Two thin motor leads, 0.6 mm each, run along an open channel in a drone's folding arm. Close that channel, so that fingers and propeller can't catch them.

Origin on the arm's hinge, x outward, z up. The arm's back is hollow, with a radius of 35.5 mm about (x 32.5, z 19), and the new piece should finish on that surface. Nearer the hinge than x 6.9, the walls and web of the arm's root stand 0.3 mm above that surface and stop the arm against the drone's body when it is folded; the new piece must not take that stop. The arm is recessed 0.95 mm below the surface from x 6.9 outward. It is 8 wide there near the hinge and narrows to 5.6 from x 19. A motor mount begins at x 35.6. Round holes of 1.5 mm wait at x 12 and 28, in webs whose tops lie 1.3 mm below the recess, so that the leads can pass over them; the holes end at z -15.3 and z -20.0. At the hinge is a round knuckle, 3.5 mm in radius, with a 2.6 mm web in its middle that runs out to x 5.8; the leads pass beside the web, and the knuckle's front is open there. It is pressed on by hand, without glue. The arm is flown, crashed and folded. Quantity: 400,000 a year.

The recess sets the form: a curved strip, 0.95 mm thick, that follows the arm's outline and finishes on the 35.5 mm radius, 0.3 mm below the root's walls. It ends at x 35.4, just short of the motor mount.

Near the hinge the strip has to pass the web, so it forks. The two prongs, each about 1.3 mm wide, run on either side and turn up over the knuckle's open front to z 0.8, where they hide the leads as they bend.

Two pegs hold it. They are 1.4 mm across in the 1.5 mm holes, and each has three small ribs that stand 0.2 mm over the hole's size, at 1.7 mm over all. The ribs crush as the piece goes in, and only they touch. Pegs of 1.55 mm would themselves be 0.05 mm too thick for the holes, and the push and the grip would then hang on a close tolerance. Chamfered ends help them start.

It carries no load beyond a knock, so ABS will do. It is injection moulded, with the parting along its curved underside.

CAD program (CadQuery, mm):

```python
"""Lead cover."""

from math import radians, sqrt, tan
import cadquery as cq

RIB = 0.95
DRAFT = 1.0
BALL_X, BALL_Z, BALL_R = 32.5, 24.7, 46.2
SPINE = [(-4, 4.3), (6, 4.3), (19, 2.9), (38, 2.9)]  # x and half width of the strut, at its foot
SPINE_Z, SPINE_R, SPINE_DRAFT = 19, 35.5, 0.7  # centre height and radius of its hollow back
KNUCKLE_R = 3.5
COVER_FROM, COVER_TO, COVER_W, WEB_END, HOOD = 7, 35.4, 5.6, 5.8, (2.5, 0.8)  # the cover's forked end closes the knuckle's front, beside its middle web
PEGS = (12, 28)
PEG = 1.7
PEG_HOLE = 1.5
LOBE_W = 2.6


def rod(x, z, d, y0, y1):
    return cq.Workplane("XZ", origin=(x, y1, z)).circle(d / 2).extrude(y1 - y0)


def across(points, y0, y1):
    """A side view (x, z) drawn straight from y0 to y1."""
    return cq.Workplane("XZ", origin=(0, y1, 0)).polyline(points).close().extrude(y1 - y0)


def ball_height(x, inset=0):
    return BALL_Z - sqrt((BALL_R - inset) ** 2 - (x - BALL_X) ** 2)


def spine_height(x, below=0):
    return SPINE_Z - sqrt((SPINE_R + below) ** 2 - (x - BALL_X) ** 2)


def spine_back(below=0):
    """All that lies above the strut's hollow back."""
    return rod(BALL_X, SPINE_Z, 2 * (SPINE_R + below), -10, 10)


def spine_plan(end):
    half = [*SPINE[:-1], (end, SPINE[-1][1])]
    return [*[(x, -y) for x, y in half], *half[::-1]]


def make_lead_cover():
    """Closes the strut's channel over the motor leads."""
    cover = (
        cq.Workplane("XY", origin=(0, 0, -22))
        .polyline(spine_plan(COVER_TO))
        .close()
        .extrude(HOOD[1] + 22, taper=SPINE_DRAFT)
    )
    hood_foot = HOOD[0] - (HOOD[1] + 22) * tan(radians(0.5))
    cover = cover.cut(across([(-5, -23), (hood_foot, -23), (hood_foot, -22), HOOD, (HOOD[0], 2), (-5, 2)], -6, 6))
    for x, y0, y1 in ((WEB_END + 0.2, -LOBE_W / 2 - 0.2, LOBE_W / 2 + 0.2), (COVER_FROM, COVER_W / 2, 6), (COVER_FROM, -6, -COVER_W / 2)):
        z = spine_height(x, RIB)  # the fork's crotch and its two shoulders end square to the sheet
        cover = cover.cut(across([(0, -12), (x, -12), (x, z), (x + 9, z + 9), (0, z + 9)], y0, y1))
    cover = cover.intersect(spine_back(RIB))
    for x in PEGS:
        tip = ball_height(x, RIB) + 0.6
        pin = (
            cq.Workplane("XY", origin=(x, 0, tip))
            .circle(PEG_HOLE / 2 - 0.05)  # clear of the hole, so that only the crush ribs touch
            .extrude(spine_height(x) + 1 - tip)
            .faces("<Z")
            .edges()
            .chamfer(0.25)
        )
        ribs = (
            cq.Workplane("XY", origin=(x, 0, tip + 0.3))
            .polarArray(PEG / 2 - 0.15, 0, 360, 3)
            .circle(0.15)
            .extrude(spine_height(x) + 0.7 - tip)
        )
        cover = cover.union(pin.union(ribs))
    knuckle_front = (
        cq.Workplane("XY", origin=((KNUCKLE_R + 0.05) / 2, 0, -KNUCKLE_R))
        .rect(KNUCKLE_R + 0.05, 12)
        .extrude(KNUCKLE_R, taper=DRAFT)
    )
    return cover.cut(spine_back().cut(rod(0, 0, 2 * KNUCKLE_R, -6, 6)).cut(knuckle_front))


result = make_lead_cover()
```
